Posts stand at the four corners of a robot's cabinet, between a steel floor plate and a roof rail 40 mm wide, whose underside lies 304 above that floor. Each carries its share of the roof and of 200 N on top, and holds the edges of two cover sheets that meet in a seam over the post's middle: their backs lie in one plane, and their M4 screws sit 9 mm either side of the seam, 29 and 279 above the floor. There are 60 mm of room inward from that plane and 30 each way along it, the cabinet stays indoors, and a year's need is 240.

With 50 N and a share of the roof on each post, strength decides nothing; the screws do. The post is S235 square tube, 40 x 40 x 2, sawn to 304 and welded at both ends.

A 2 mm wall holds fewer than three turns of an M4 thread, so the screws go into rivet nuts, in 6 mm holes with a small countersink. These holes reach 12 mm from the middle of the face. With 4 mm corners, the flat of a 40 tube runs to 16, but that of a 30 tube ends at 11.

The four holes lie evenly about the seam, so one post serves all corners. They are drilled in a jig after welding, which keeps both sheets in line. There is also a 5 mm vent at mid-height.

The part in CadQuery (millimetres):

```python
"""Corner post. Square tube along z, about its middle."""

import cadquery as cq

CABINET_Z = (288, 640)
CABINET_FLOOR_Z, CABINET_FLOOR_T = 290, 6
TUBE, TUBE_WALL, TUBE_R = 40, 2, 4
FRAME_Z = CABINET_FLOOR_Z + CABINET_FLOOR_T
RIVET_NUTS = {4: (6, 8), 5: (7, 9.5)}  # hole, and length as set

POST_ROWS = (325, 575)

length = CABINET_Z[1] - TUBE - FRAME_Z
half, wall = length / 2, TUBE_WALL
hole = RIVET_NUTS[4][0]

bore = (
    cq.Workplane("XY")
    .box(TUBE - 2 * wall, TUBE - 2 * wall, length)
    .edges("|Z")
    .fillet(TUBE_R - wall)
)
tube = cq.Workplane("XY").box(TUBE, TUBE, length).edges("|Z").fillet(TUBE_R).cut(bore)

tube = (
    tube.copyWorkplane(cq.Workplane("YZ", origin=(TUBE / 2, 0, 0)))
    .pushPoints([(y, z - FRAME_Z - half) for y in (-9, 9) for z in POST_ROWS])
    .cskHole(hole, hole + 1, 90, depth=wall)
)
tube = (
    tube.copyWorkplane(cq.Workplane("ZX", origin=(0, TUBE / 2, 0)))
    .pushPoints([(0, 0)])
    .hole(5, wall)  # vent
)

result = tube
```
